Gas from a glovebox refills its evacuated airlock through a line outside the box, from the end panel to a solenoid valve on the lock. Seen from the valve's upright axis, the valve's port points away from the panel and takes a 10 mm tube in a cutting-ring socket with its mouth at 24 mm and its floor at 14 mm; the inner face of the 6 mm panel lies 210 mm the other way, and there, at the same height but 60 mm to the side, a bored-through coupling grips a 10 mm tube that ends 22 mm inside the box. The gas must keep below 1 ppm of oxygen and water, the pressure lies between vacuum and 1 bar, a cover leaves 100 mm to that side, and 60 lines are needed a year.

The line is 304 tube, 10 x 1 mm, because a polymer hose would let moisture from the room into gas that must stay below 1 ppm.

It is bent to a U in one plane: 41 mm out from the socket's floor, 60 across and 287 back to the box. Both ends then point the same way, so one straight push seats the tube in the valve and slides it through the panel. Neither fitting has to be moved for this.

Both bends have a radius of 20 mm on the centreline. That leaves 20 mm straight between them, and 11 mm straight outside the valve's socket, so the cutting ring grips round tube. With its far leg 60 mm to the side, the tube keeps 35 mm clear of the cover's side. Two bends in one piece need no weld, and the only joints are the two cutting rings.

The model, in build123d:

```python
"""Balance tube. The origin is the middle of its end on the socket's floor, 14 out from the valve's axis; x points away from the panel, y to the coupling's side and z up."""

from build123d import *

UP = (0, 0, 1)
RIGHT = (1, 0, 0)
BACK = (0, 1, 0)
CUT = Mode.SUBTRACT
STAND_H = 1000
BOX_L = 1800
PANEL_T = 6
PANEL_X = BOX_L / 2  # inner face of an end panel
END_X = PANEL_X + PANEL_T  # its outer face
LOCK_Y = 50
LOCK_Z = 230
LOCK_BORE, LOCK_T = 390, 3
LOCK_R = LOCK_BORE / 2 + LOCK_T
VENT_X = 1065
VENT_PORT, VENT_REACH = 38, 26  # its side port, which is piped to the box
REFILL_X = 1110
BOSS_H = 22
VENT_AT = (LOCK_Y - LOCK_R - BOSS_H - VENT_PORT, LOCK_Z)
REFILL_PORT_Z = 25
REFILL_Y = 60
MINI_Y = -340
MINI_Z = 172
MINI_BORE = 150
MINI_T = 3
MINI_R = MINI_BORE / 2 + MINI_T
MINI_VALVE = (1085, -405, 58)
DROP_AT, DROP_Z = (1162, -230), -380
MINI_REFILL_AT = (-300, 62)
GAUGE_BACK = -10
GAUGE_BEZEL = 13
GAUGE_NECK = 12
GAS_TAPS = [(1010, -330, 738), (1000, -330, 645)]
GAS_FEED_Z, GAS_FEED_IN = 785, 25  # both tubes stand so far into the box, for a hose or a cutting ring
FREEZER_Y, FREEZER_Z = -115, 420
LINER = (270, 484, 150)
CASING, CASING_Z = (350, 612, 206), 462
SHELF_Z = CASING_Z + CASING[1] / 2
SHELF_T = 2
CAGE_AT = (-1052, -97)
COLD_VALVE_AT = (-1125, -272)
COLD_VALVE_OUTLET = (27, 0, 20)
EVAPORATOR_RUNS, EVAPORATOR_PITCH, EVAPORATOR_W = 5, 90, 190  # on the liner's back
EVAPORATOR_TURNS = (45, 82, 119)  # round its sides, so far from the panel
SUCTION_Y = 40
SUCTION_Z = 45
PURIFIER_AT = (1820, -700, 0)
DECK_D = 600
DECK_T = 3
RUNNER_H = 20
CASTOR_H, FOOT_PLATE_T = 100, 10
BASE_Z = CASTOR_H + FOOT_PLATE_T
DECK_Z = BASE_Z + RUNNER_H + DECK_T
PLATE_T = 4
LID_PLATE_T = 6
VESSEL_Z = DECK_Z + PLATE_T
COLUMN_YS = (125, 475)
COLUMN_H = 460
COLUMN_PORT = 60
VALVES_X = 755
WELD_UNION_L = 44
TRAP_AT = (200, 335)
TRAP_H = 540
TRAP_PORT = 55
TRAP_PLATE, TRAP_PLATE_X, COUPLING_L = (200, 110, 2), 425, 46
TRAP_GAUGE_X = TRAP_PLATE_X + TRAP_PLATE[2] - GAUGE_BEZEL
COUPLING_X = TRAP_GAUGE_X + GAUGE_BACK - GAUGE_NECK
TRAP_REFILL_Z = 940  # where the trap draws clean gas from the link pipe
RISER_LEAN = (26, -18)  # of the tube that leads there, away from the bypass
BLOWER_H = 215
PUMP_AT = (279, 130)
PUMP_PORT_Y = 45
CABINET_X = 1203
MAKE_UP_AT, MAKE_UP_X, MAKE_UP_ZS = (1105, 138), 1183, (725, 485)
MAKE_UP_SOCKET = 2
BLOCK_T = 50
BLOCK_ZS = (-120, 52)
BLOCK_PORT_YS = (-75, -35, 35, 75)  # top and bottom of the first bed, top and bottom of the second
PASSAGE_X = 16
GALLERY_ZS = {"regeneration gas": 32, "working gas": 0, "exhaust": -32, "vacuum": -64, "box gas": -96}
VACUUM_PORT_Y = BLOCK_PORT_YS[1]
KF = {40: (55, 41.2, 40, 36, 70), 25: (40, 26.2, 25, 22, 55)}
KF_WEB = 3.9
VESSEL_STUB_L = 44
BEND_R, SMALL_WALL = {40: 60, 25: 38, 10: 20, 6: 15}, 1
STUB_UP = LID_PLATE_T + VESSEL_STUB_L + KF_WEB / 2
COLUMN_JOINT_Z, TRAP_JOINT_Z = VESSEL_Z + COLUMN_H + STUB_UP, VESSEL_Z + TRAP_H + STUB_UP
SIDE_TAP = 22  # the small tube leaves a vessel's stub this far under its face
DELIVERY_X = 532
DELIVERY_Y = 340
VACUUM_Z, VACUUM_TUBE_XS, VACUUM_TUBE_YS = 442, (690, 770, 1100), (335, 292)
TUBE_TEE_L = 86
TAP_REACH, TAP_SOCKET = 32, 10  # a small valve's middle to its mouths; depth of the tube in them


def at(point, way=UP, across=None):
    """A place whose z axis points along way, and whose x axis along across."""
    if across is None:
        across = BACK if abs(Vector(way).normalized().X) > 0.9 else RIGHT
    way = Vector(way).normalized()
    return Location(Plane(point, Vector(across) - way * way.dot(Vector(across)), way))


def row(count, pitch):
    return [(i - (count - 1) / 2) * pitch for i in range(count)]


def rod(d, length, start=(0, 0, 0), way=UP, mode=Mode.ADD):
    with Locations(at(start, way)):
        Cylinder(d / 2, length, align=(Align.CENTER, Align.CENTER, Align.MIN), mode=mode)


def bent_tube(points, d, bore, taps=(), radius=None):
    """Tube bent through corner points, with its start at the origin. Taps are (point, way, d) through one wall."""
    start = Vector(points[0])
    spots = [Vector(p) - start for p in points]
    with BuildPart() as tube:
        with BuildLine() as path:
            FilletPolyline(*spots, radius=radius or BEND_R[d]) if len(spots) > 2 else Line(*spots)
        with BuildSketch(Plane(at(spots[0], spots[1], (1, 2, 3)))):
            Circle(d / 2)
            if bore:
                Circle(bore / 2, mode=CUT)
        sweep(path=path.wire())
        for point, way, hole in taps:
            rod(hole, d, Vector(point) - start, way, CUT)
    return tube.part


def on_box(x, y, z):
    return Vector(x, y, STAND_H + z)


def on_deck(x, y, z):
    return Vector(x, y, z) + Vector(PURIFIER_AT)


def staircase(xs, ys):
    """A purge tube's corners: it runs along x, and steps across at each of the inner xs."""
    return [on_deck(x, y, PURGE_Z) for k, y in enumerate(ys) for x in xs[k:k + 2]]


def serpentine():
    """The evaporator's corners: down from the expansion valve, to and fro on the liner's back, three times round its sides, and up to the compressor."""
    feed, back, return_y = COLD_VALVE + Vector(COLD_VALVE_OUTLET), -PANEL_X - LINER[2] - 3, CAGE_AT[1] + SUCTION_Y
    (front, rear), (low, high) = ([middle + out for out in row(2, size + 6)] for middle, size in zip((FREEZER_Y, STAND_H + FREEZER_Z), LINER))
    runs = [on_box(back, FREEZER_Y + y, FREEZER_Z + z) for k, z in enumerate(row(EVAPORATOR_RUNS, -EVAPORATOR_PITCH)) for y in row(2, EVAPORATOR_W * (-1) ** k)]
    turns = [Vector(-END_X - depth, y, z) for depth in EVAPORATOR_TURNS for y, z in ((rear, low), (front, low), (front, high), (rear, high))]
    crossover = [Vector(x, rear + BEND_R[6], z) for x, z in ((back, runs[-1].Z), (turns[0].X, runs[-1].Z), (turns[0].X, low))]
    return [feed, *[Vector(x, feed.Y, runs[0].Z) for x in (feed.X, back)], *runs[1:-1], *crossover, *turns[1:-1],
            *[Vector(x, return_y, high) for x in (turns[-1].X, feed.X)], Vector(feed.X, return_y, COLD_VALVE.Z + SUCTION_Z)]


INLET_YS, OUTLET_YS = [y - COLUMN_PORT for y in COLUMN_YS], [y + COLUMN_PORT for y in COLUMN_YS]
TRAP_YS = [TRAP_AT[1] + y for y in row(2, 2 * TRAP_PORT)]
VACUUM_Y = PUMP_AT[1] + PUMP_PORT_Y
VACUUM_TAPS = [(on_deck(350, VACUUM_Y, VACUUM_Z), BACK), (on_deck(DELIVERY_X, VACUUM_TUBE_YS[0], VACUUM_Z), RIGHT)]
PURGE_Z, TRAP_TAP_Z = (z - KF_WEB / 2 - SIDE_TAP for z in (COLUMN_JOINT_Z, TRAP_JOINT_Z))
TRAP_VALVE = on_deck(TRAP_PLATE_X - 15, TRAP_YS[0], TRAP_TAP_Z)
TRAP_KNEE = TRAP_VALVE + Vector(*RISER_LEAN, TRAP_REFILL_Z - TRAP_TAP_Z)
LINK_TAP = on_deck(DELIVERY_X, DELIVERY_Y, TRAP_REFILL_Z)
LINK_TAP_WAY = (TRAP_KNEE - LINK_TAP).normalized()
TAP_IN = TAP_REACH - TAP_SOCKET
MINI_TAP = on_box(*MINI_VALVE)
REFILL_PORT = on_box(REFILL_X, LOCK_Y, LOCK_Z + LOCK_R + BOSS_H + REFILL_PORT_Z)
UNION_L = 22
BLOCK_X, STUB_TUBE, IN_UNION = CABINET_X - BLOCK_T, KF[40][3] / 2 + WELD_UNION_L - TAP_SOCKET, UNION_L - TAP_SOCKET
PURGE_XS, PURGE_YS = (VALVES_X + STUB_TUBE, BLOCK_X - IN_UNION), [DECK_D / 2 + y for y in BLOCK_PORT_YS]
COLD_VALVE = on_box(*COLD_VALVE_AT, SHELF_Z + SHELF_T)
BLOCK_VACUUM = (DECK_D / 2 + VACUUM_PORT_Y, PURGE_Z + GALLERY_ZS["vacuum"])
TUBES = {
    "Refill tube": (10, [MINI_TAP - Vector(TAP_IN, 0), on_box(975, *MINI_VALVE[1:]), on_box(1040, -350, -15), *[on_box(x, *MINI_REFILL_AT) for x in (1055, PANEL_X - UNION_L)]]),
    "Chamber tube": (10, [MINI_TAP + Vector(0, TAP_IN), on_box(MINI_VALVE[0], MINI_Y, MINI_VALVE[2]), on_box(MINI_VALVE[0], MINI_Y, MINI_Z - MINI_R)]),
    "Drop tube": (10, [MINI_TAP + Vector(TAP_IN, 0), on_box(DROP_AT[0], *MINI_VALVE[1:]), on_box(*DROP_AT, MINI_VALVE[2]), on_box(*DROP_AT, DROP_Z)]),
    "Balance tube": (10, [REFILL_PORT + Vector(p) for p in ((14, 0), (55, 0), (55, REFILL_Y), (PANEL_X - UNION_L - REFILL_X, REFILL_Y))]),
    "Vent tube": (10, [on_box(x, *VENT_AT) for x in (PANEL_X - UNION_L, VENT_X - VENT_REACH + TAP_SOCKET)]),
    "Upper feed tube": (6, [on_box(PANEL_X - GAS_FEED_IN, GAS_TAPS[0][1], GAS_FEED_Z), on_box(*GAS_TAPS[0][:2], GAS_FEED_Z), on_box(*GAS_TAPS[0]) + Vector(0, 0, 14)]),
    "Lower feed tube": (6, [on_box(PANEL_X - GAS_FEED_IN, *GAS_TAPS[1][1:]), on_box(*GAS_TAPS[1]) - Vector(14, 0)]),
    "Outer purge tube": (10, staircase([PURGE_XS[0], 903, 1108, PURGE_XS[1]], [INLET_YS[0], 140, PURGE_YS[0]])),
    "Inner purge tube": (10, staircase([PURGE_XS[0], 1090, PURGE_XS[1]], [OUTLET_YS[0], PURGE_YS[1]])),
    "Make-up tube": (10, [*[on_deck(BLOCK_X + PASSAGE_X, DECK_D / 2, z) for z in (PURGE_Z + BLOCK_ZS[1] + IN_UNION, MAKE_UP_ZS[0])], *[on_deck(MAKE_UP_X, MAKE_UP_AT[1], z) for z in MAKE_UP_ZS],
                          *[on_deck(*MAKE_UP_AT, z) for z in (MAKE_UP_ZS[1], VESSEL_Z + BLOWER_H + LID_PLATE_T - MAKE_UP_SOCKET + WELD_UNION_L - TAP_SOCKET)]]),
    "Trap tube": (10, [on_deck(TRAP_AT[0] + STUB_TUBE, TRAP_YS[0], TRAP_TAP_Z), TRAP_VALVE - Vector(TAP_IN, 0)]),
    "Gauge tube": (10, [on_deck(x, TRAP_YS[1], TRAP_TAP_Z) for x in (TRAP_AT[0] + STUB_TUBE, COUPLING_X - COUPLING_L + TAP_SOCKET)]),
    "Trap riser": (10, [*[TRAP_VALVE + Vector(0, 0, z) for z in (TAP_IN, 2 * TAP_REACH)], TRAP_KNEE, LINK_TAP + LINK_TAP_WAY * KF[40][2] / 2]),
    "Vacuum tube": (10, [VACUUM_TAPS[1][0] + Vector(KF[25][2] / 2 + TUBE_TEE_L - TAP_SOCKET, 0), *[on_deck(x, VACUUM_TUBE_YS[k > 0], VACUUM_Z) for k, x in enumerate(VACUUM_TUBE_XS)],
                         *[on_deck(x, *BLOCK_VACUUM) for x in (VACUUM_TUBE_XS[-1], PURGE_XS[1])]]),
    "Liquid line": (6, [COLD_VALVE + Vector(p) for p in ((0, 0, 42), (0, 0, 64), (-24, 0, 110), (-33, 0, 170), (-24, 0, 228), (0, 0, 268), (38, 0, 285), (110, 60, 285), (110, 60, 215))]),
    "Charging tube": (6, [COLD_VALVE + Vector(p) for p in ((-9, 0, 36), (-72, 0, 36), (-72, 0, -8))]),
    "Evaporator": (6, serpentine()),
}
name = "Balance tube"
radius = None

d, points = TUBES[name]

result = bent_tube(points, d, d - 2 * SMALL_WALL, radius=radius)
```
